We need 20,000 a year of a small insulating spacer that keeps a stack of sleeved copper bars in place between the top and bottom covers of an indoor busway, and off the earthed M6 bolts that cross above and below it. Heights count from the bars' axis: the stack's edge is at 26.35 mm, the bolt at 32.5 mm and the cover's inner face at 50.5 mm, while strips of fire board begin 13.1 mm either side of the bolt. Sprung steel webs press on the stack from both sides; it is 27.5 mm wide, give or take 1.15, and the spacer must never carry the springs' force, nor melt at 750 °C.

Width matters most here. The thinnest stack is 27.5 - 1.15 = 26.35 mm, and the block is 25.5 mm, so the webs always meet the bars first and the springs' force stays on the stack.

The block hangs on the bolt through a 6.6 mm hole, which needs no fastener of its own. Its foot lies on the bars' edges and leaves at least 2.4 mm of solid insulation under the hole, which remains when the sleeves have charred. It is 23.8 mm high, 0.3 mm less than the room under the cover, and 26 mm long, which fits between the boards.

Glass-filled thermoset (BMC) does not melt in the fire, and 20,000 a year justify a compression mould. A pocket from each side leaves a 4 mm web above the bolt and saves material. The mould parts in the middle of that web, so the faces towards the steel webs are flat.

The part in CadQuery (millimetres):

```python
"""Clamp block. Hangs on a tie bolt and bears on the bars' edges. It is narrower than the thinnest stack, and so takes none of the springs' force.

Drawn with its foot at z = 0, which lies 26.35 mm from the bars' axis.
"""

import cadquery as cq

SHEET = 1.52  # 16 gauge
M6_CLEAR = 6.6
HEIGHT = 104
COVER_INSIDE = HEIGHT / 2 - SHEET
POLES = N, L1, L2, L3, PE = -2, -1, 0, 1, 2  # places in the stack, from near to far
BAR_H = 50.8  # 2 inch flat
LIVE_T = 4
BAR_T = {pole: LIVE_T / 2 if pole == PE else LIVE_T for pole in POLES}
MICA = 0.3  # tape of 0.15, half-lapped, as wound
SLEEVE = 0.65  # as shrunk onto the taped bar, from a tube of 45 x 0.5
INSULATION = MICA + SLEEVE
STACK_W = sum(t + 2 * INSULATION for t in BAR_T.values())  # its 25 layers scatter by 1.15 either way
STACK_TOP = BAR_H / 2 + INSULATION
BULGE_FOOT = 26
DRAFT = 1
WEB_TRAVEL = 1  # left to each web before it meets the blocks
PACKING_W = STACK_W - 2 * WEB_TRAVEL
PACKING_H = COVER_INSIDE - STACK_TOP
PACKING_PLAY = 0.3
BMC_WALL = 4
BMC_R = 2
TIE_Z = 32.5
BLOCK_L = BULGE_FOOT

height, bolt_z = PACKING_H - PACKING_PLAY, TIE_Z - STACK_TOP
floor = bolt_z + M6_CLEAR / 2 + BMC_WALL
pocket_h = height - BMC_WALL - floor

outline = cq.Sketch().rect(BLOCK_L, height).vertices().fillet(BMC_R)
pocket_outline = cq.Sketch().rect(BLOCK_L - 2 * BMC_WALL, pocket_h).vertices().fillet(BMC_R)

pocket = (
    cq.Workplane("XZ", origin=(0, -PACKING_W / 2, floor + pocket_h / 2))
    .placeSketch(pocket_outline)
    .extrude((BMC_WALL - PACKING_W) / 2, taper=DRAFT)
)
bolt_hole = (
    cq.Workplane("XZ", origin=(0, 0, bolt_z))
    .circle(M6_CLEAR / 2)
    .extrude(PACKING_W / 2, taper=-DRAFT)
)
block = (
    cq.Workplane("XZ", origin=(0, 0, height / 2))
    .placeSketch(outline)
    .extrude(PACKING_W / 2, taper=DRAFT)
    .cut(pocket)
    .cut(bolt_hole)
    .mirror("XZ", (0, 0, 0), union=True)
)

result = block
```
